A long shaft has to bring the motor's torque, 12 N m at most, through a winch's drum to the gearbox at the far end. Take the floor of the driving socket as 0. The socket is a hexagon of 8.14 mm across flats, open from 12 mm on. The shaft then passes through hollow gears with a 9.6 mm round bore, which turn at other speeds. It drives a sun gear with the same hexagon hole, from 243.9 to 257.5. A plain bush of 6 mm bore supports its end from 257.7 to 263.7, and the hole behind ends at 264.2. The frame's length scatters by up to 0.8 mm either way, and the shaft must never jam. It turns at up to 8,700 rpm. Yearly need: 10,000.

Both ends are driven through hexagons, so the cheapest shaft is drawn hexagon bar, 7.938 across flats, sawn to length. Only one end sees a lathe. Its corners measure 9.17, which clears the 9.6 bores by 0.2 all round.

Torsion is 12 N m / (0.188 x 7.938³) = 128 MPa, comfortable for 42CrMo4. The 0.2 of play in socket and sun lets both find their own centres.

The hexagon is 255.9 long. In the middle of its travel it stands 0.9 off the socket's floor and 0.9 off the bush, so a frame that is 0.8 short still does not pinch it. It keeps about 11 mm in the socket and 13 in the sun. The turned stub is 5.94 across and 6.2 long. It stays in the bush over the whole float and never reaches the end of the hole.

The part in FreeCAD (millimetres):

```python
"""Hexagon shaft. z = 0 is its end in the driving spindle's socket, 0.9 off the socket's floor in the middle of its travel."""

import math

import FreeCAD as App
import Part
from FreeCAD import Vector

SUPPORT_X = 114
SUPPORT_T = 28
FACE_X = SUPPORT_X + SUPPORT_T
GASKET_T = 0.5
HEX_AF = 7.938
STUB_D = 6
STUB_L = 6.5
OUTPUT_RING_L = 38
HOUSING_L = 46
HOUSING_X = FACE_X + OUTPUT_RING_L
COVER_X = HOUSING_X + HOUSING_L + GASKET_T
MOTOR_SHAFT_L = 34
SHAFT_FLOAT = 1.8  # between motor and spindle, and again for the hexagon shaft, for the spread of the frame's length
SPINDLE_L = 86
SOCKET_L = 12
SPINDLE_X = MOTOR_SHAFT_L - FACE_X + SHAFT_FLOAT
SHAFT_X = SPINDLE_X + SPINDLE_L - SOCKET_L + SHAFT_FLOAT / 2
SHAFT_L = COVER_X - 1 - SHAFT_FLOAT / 2 - SHAFT_X

hex_r = HEX_AF / 2 / math.cos(math.pi / 6)
corners = [
    Vector(hex_r * math.cos(i * math.pi / 3), hex_r * math.sin(i * math.pi / 3), 0)
    for i in range(6)
]
hexagon = Part.Face(Part.makePolygon(corners + corners[:1]))
stub = Part.makeCylinder((STUB_D - 0.06) / 2, STUB_L - 0.3, Vector(0, 0, SHAFT_L))
shaft = hexagon.extrude(Vector(0, 0, SHAFT_L)).fuse(stub)

result = shaft
Part.show(result)
```
